- Outer wall of a ring-shaped liquid nitrogen tank that surrounds a wafer in ultra-high vacuum.
- Datum: tank axis, lower end z = 0, angles from the wafer entry, anticlockwise seen from above.
- Flat rings, 552 mm outside and 476 mm inside, are welded on at z = 0 and z = 350.
- Radial sleeves pass through and are welded in:

| Sleeve outside | Angle | z |
|---|---|---|
| 152.4 | 0° | 125 |
| 254 | 90° | 200 |
| 69.85 | 140° | 102 |
| 101.6 | 172° | 125 |
| 69.85 | -112° | 92 |
| 101.6 | -40° | 102 |

- Nitrogen at 77 K and 2 bar above atmosphere inside, vacuum outside; baked at 150 °C.
- The finished tank enters through a 600 mm opening.
- Four needed yearly.

A leak here would end a growth run, so the skin has to stay tough at 77 K and weld cleanly. 316L does both. At four a year I roll it from 1.9 mm sheet, weld one seam and bore the openings afterwards, so that they stay true to the finished cylinder.

It is 552 mm outside, flush with the end rings, and leaves 24 mm all round in the 600 mm opening.

Against vacuum the pressure is 0.3 MPa, which gives a hoop stress of 0.3 × 275 / 1.9 = 43 MPa in plain wall. The worst place is the 254 mm opening, which leaves only 96 mm of the 350 mm height. If the sleeve carried nothing, the stress there would be 43 × 350 / 96 = 157 MPa, just below the 170 MPa at which 316L yields when warm.

The seam goes at 40°. The neighbouring openings end at about 16° and begin again at 63°, so no sleeve weld crosses it.

CAD program (OpenSCAD, mm):

```openscad
// Shroud outer skin A. Heights are from the floor; the brief's z = 0 lies at SHROUD_Z0.

$fn = 360;

AXIS_Z = 1295;                  // tunnel axis and transfer plane
CRADLE_Z = AXIS_Z - 14;         // the holder's shoulder in the cradle
WAFER_Z = CRADLE_Z - 2;
BEAM_Z = WAFER_Z - 7;
FLUX_Z = WAFER_Z - 17;
DUCT_Z = 1370;

SHROUD_R = 276;
SHROUD_T = 1.9;
SHROUD_Z0 = 1170;
SHROUD_Z1 = 1520;

// tube diameters of the CF flange sizes
CF63_TUBE = 69.85;
CF100_TUBE = 101.6;
CF160_TUBE = 152.4;
CF250_TUBE = 254;

// tube diameter, azimuth, z
wall_openings = [
    [CF160_TUBE, 0, AXIS_Z],
    [CF250_TUBE, 90, DUCT_Z],
    [CF63_TUBE, -112, FLUX_Z],      // flux monitor
    [CF100_TUBE, 172, AXIS_Z],      // window
    [CF63_TUBE, 140, BEAM_Z],       // gun
    [CF100_TUBE, -40, BEAM_Z]       // screen
];

eps = 0.1;

// Places children at height z with their z axis pointing outward.
module radial(azimuth, z) {
    translate([0, 0, z])
        rotate([0, 90, azimuth])
            children();
}

module pierced_shell(r, wall, z0, z1, openings) {
    difference() {
        translate([0, 0, z0])
            cylinder(r = r, h = z1 - z0);
        translate([0, 0, z0 - eps])
            cylinder(r = r - wall, h = z1 - z0 + 2 * eps);
        for (o = openings)
            radial(o[1], o[2])
                cylinder(d = o[0], h = r + 10);
    }
}

pierced_shell(SHROUD_R, SHROUD_T, SHROUD_Z0, SHROUD_Z1, wall_openings);
```
